A planet gear in a wheel hub turns on a needle cage, 4 x 6 x 8 mm, round a fixed pin. The pin stands in a 4 mm hole through a steel nose 7.7 mm thick; a ball bearing's seat runs beside that hole, only 1.2 mm away, and must stay round. Above the nose's face, a 1.5 mm plate with a 5.5 mm hole lies from 0.3 to 1.8 mm, the 8 mm wide planet from 2.05 to 10.05 mm, and a turning carrier begins at 10.3 mm. At peak torque the planet pushes sideways with 398 N at its middle. The hub is greased and sealed. Twelve go into each vehicle, 360 a year.

The pin is the needles' inner raceway, so it is 100Cr6, turned, hardened and ground. The raceway is 3.995 mm in diameter and 8 mm long.

A firm press would squeeze the neighbouring bearing seat, so the foot is only 0.015 mm over the hole, with retaining compound to hold it. It is 7 mm long.

A 5 mm collar stops the pin on the nose. It is 1.8 mm high, so it ends no lower than the plate round it and the cage has a flat floor. The pin's top lies 9.8 mm above the nose, below the planet's face and 0.5 mm short of the carrier.

The pin stands free at one end. Where it leaves the nose it bends with 398 x 6.05 = 2,400 N·mm, and 2,400 / 6.35 mm³ = 380 MPa, which hardened bearing steel carries.

The model, in FreeCAD:

```python
"""Second pin."""

import math
import FreeCAD as App
import Part
from FreeCAD import Vector

PIN_PRESS = 0.015
PIN_D = 4
PIN_COLLAR_D = 5
FIRST_W = 4
SECOND_W = 8
CARRIER_T = 4
GEAR_GAP = 0.25
HUB_END = 17
FIRST_Z = HUB_END - GEAR_GAP - FIRST_W
CARRIER_Z = FIRST_Z - GEAR_GAP - CARRIER_T
SECOND_Z = CARRIER_Z - GEAR_GAP - SECOND_W
THRUST_T = 1.5
NOSE_Z, NOSE_T = SECOND_Z - GEAR_GAP - THRUST_T, 8
NOSE_FACE = NOSE_Z - 0.3  # the plate above the nose bends into this gap, as a spring


def chamfered(corners):
    """The outline through corners (r, z) or (r, z, chamfer)."""
    points = []
    for k, (r, z, *size) in enumerate(corners):
        if not size:
            points.append((r, z))
            continue
        for near in (corners[k - 1], corners[(k + 1) % len(corners)]):
            share = size[0] / math.hypot(near[0] - r, near[1] - z)
            points.append((r + (near[0] - r) * share, z + (near[1] - z) * share))
    return points


def half_section(corners):
    points = [Vector(r, 0, z) for r, z in chamfered(corners)]
    return Part.Face(Part.makePolygon(points + points[:1]))


def pin_section(seat_d, press, seat, journal, collar=0):
    """A planet's pin: pressed in below z = 0, with retaining compound, until its shoulder or collar stops it; above, the needles' raceway."""
    radius = (PIN_D - 0.005) / 2  # h5
    stop = [(PIN_COLLAR_D / 2, 0), (PIN_COLLAR_D / 2, collar), (radius, collar)] if collar else [(radius, 0)]
    return [(0, -seat), ((seat_d + press) / 2, -seat, 0.4), ((seat_d + press) / 2, 0), *stop, (radius, journal, 0.3), (0, journal)]


SECOND_PIN = pin_section(PIN_D, PIN_PRESS, NOSE_T - 1, SECOND_Z + SECOND_W - GEAR_GAP - NOSE_FACE, SECOND_Z - GEAR_GAP - NOSE_FACE)

pin = half_section(SECOND_PIN).revolve(Vector(0, 0, 0), Vector(0, 0, 1), 360)

result = pin
Part.show(result)
```
